The drone's four floats are hollow HDPE bottles, each with a filling spout at the top: 14 mm outside, 11 mm inside. The spout must be closed for good and watertight.

The same part should steady the float. The motor mount above has a round cup, 32 mm in bore, opening downward. Its mouth is 9 mm above the spout's end, on the same axis. Lower down, rings hold the float by its neck. When the foot is knocked sideways in a landing, about 100 N arrives at the cup, and the neck should not take it alone.

Rain and spray collect in the cup and have to run out. The float must still drop out of the cup when it is replaced. It will see sea water and sun. We use 160 a year.

To close the spout for good I weld it, and HDPE welds soundly only to polyethylene, so the part is HDPE too, turned from bar. The bar is black: plain HDPE goes brittle in the sun, and carbon black prevents that. Sea water does it no harm.

An 11 mm spigot, 6 mm long, fills the spout's bore. Above it a 14 mm stem matches the spout's outside, so its shoulder lies on the spout's end for the weld. The stem is 9 mm long and brings the head just to the cup's mouth.

The head is 31.6 mm across and 3.5 mm thick. With 0.2 mm of play all round it drops in and out freely, but meets the cup's wall as soon as the float leans. 100 N there bends the stem at the spout with 100 x 10.75 / 269 = 4 MPa, well within HDPE.

The head nearly fills the cup, so two 4 mm holes, 11.5 mm from the axis and clear of the stem, let the water out. Chamfers of 0.8 mm guide both ends in.

The part in build123d (millimetres):

```python
"""Float peg. Welded into the float's spout, which it seals. Its head sits in the mount's cup and takes side knocks off the float's neck."""

from build123d import *

LEAD_IN = 0.4
CUP_Z = -10
FLOAT_WALL = 1.5
SPOUT_D, SPOUT_Z, PEG_SPIGOT, PEG_HEAD, PEG_DRAIN = 14, -19, 6, (31.6, 3.5), (4, 11.5)
BASE = (Align.CENTER, Align.CENTER, Align.MIN)
HANG = (Align.CENTER, Align.CENTER, Align.MAX)

head_z = CUP_Z - SPOUT_Z
with BuildPart() as peg:
    Cylinder(SPOUT_D / 2 - FLOAT_WALL, PEG_SPIGOT, align=HANG)
    Cylinder(SPOUT_D / 2, head_z, align=BASE)
    with Locations((0, 0, head_z)):
        Cylinder(PEG_HEAD[0] / 2, PEG_HEAD[1], align=BASE)
    chamfer(peg.edges().group_by(Axis.Z)[0] + peg.edges().group_by(Axis.Z)[-1], 2 * LEAD_IN)
    with PolarLocations(PEG_DRAIN[1], 2):
        Cylinder(PEG_DRAIN[0] / 2, 4 * head_z, mode=Mode.SUBTRACT)

result = peg.part
```
